The top of a rack-carrying vehicle needs a lid round its turntable. Technicians take it off often, to get at the battery, and the turntable stays in place while they do.

- Datum: the turntable's axis, x forward. The turntable is 530 mm across, turns, and rises through the lid.
- The lid lies flush in an opening of the shell, 771.6 × 583.6 mm with 8.8 mm corners. The frame that it rests on is 3 mm below the shell's surface.
- M4 threads lie below it at (±130, ±277), (±372, ±277) and (±372, 0).
- Racks pass close above, so no screw may stand out.
- Hands lean on it and handle its edges. The floor is dusty; 150 a year.

The step down to the frame gives the thickness: 3 mm sheet lies flush with the shell. I use 5052 aluminium, cut by laser and powder coated, so one person lifts it off easily.

The outline is 770 × 582 mm with 8 mm corners. That leaves 0.8 mm all round, enough for the coating and for a lid that goes back slightly askew.

The hole is 534 mm. With 2 mm of air round the turntable, the lid lifts straight off past it, and the slot stays narrow against dirt. Beside the turntable the lid narrows to 24 mm, so the screws keep away from that place and sit at ±130 mm, where it is wider.

Ten M4 screws are countersunk. Their cones are about 2 mm deep, so the heads end flush. Bare hands take hold of the edges, and left sharp from the laser these could cut them. So the edges of the outline and of the hole are broken by 0.3 mm on both faces.

CAD program (FreeCAD, mm):

```python
"""Deck cover."""

import FreeCAD as App
import Part
from FreeCAD import Vector

DECK_T = 3
EDGE_BREAK = 0.3  # on cut edges that a hand meets
COVER_L = 770
COVER_W = 582
COVER_R = 8
COVER_SCREWS = [(x, y) for x in (-372, -130, 130, 372) for y in (-277, 277)] + [(-372, 0), (372, 0)]
DISC_D = 530
DISC_GAP = 2
SUNK_CLEAR = {4: 4.8, 5: 5.8, 6: 6.9, 8: 9.3}
SUNK_HEAD = {4: 8.96, 5: 11.2, 6: 13.44, 8: 17.92}  # ISO 10642


def pane(width, height, radius, thickness):
    box = Part.makeBox(width, height, thickness, Vector(-width / 2, -height / 2, 0))
    corners = [e for e in box.Edges if abs(e.CenterOfMass.z - thickness / 2) < 0.01]
    return box.makeFillet(radius, corners)


def rod(d, z0, z1, x=0, y=0):
    return Part.makeCylinder(d / 2, z1 - z0, Vector(x, y, z0))


def sunk_holes(shape, d, points, z):
    head_r = SUNK_HEAD[d] / 2
    shape = shape.cut([rod(SUNK_CLEAR[d], z - 20, z + 1, x, y) for x, y in points])
    # 90 degree heads: as deep as their radius
    return shape.cut([Part.makeCone(0, head_r, head_r, Vector(x, y, z - head_r)) for x, y in points])


def make_deck_cover():
    cover = pane(COVER_L, COVER_W, COVER_R, DECK_T)
    cover = cover.cut(rod(DISC_D + 2 * DISC_GAP, -1, DECK_T + 1))
    rims = [e for e in cover.Edges if abs(e.CenterOfMass.z - DECK_T / 2) > DECK_T / 4]
    cover = cover.makeChamfer(EDGE_BREAK, rims)  # outline and hole, on both faces
    return sunk_holes(cover, 4, COVER_SCREWS, DECK_T)


result = make_deck_cover()
Part.show(result)
```
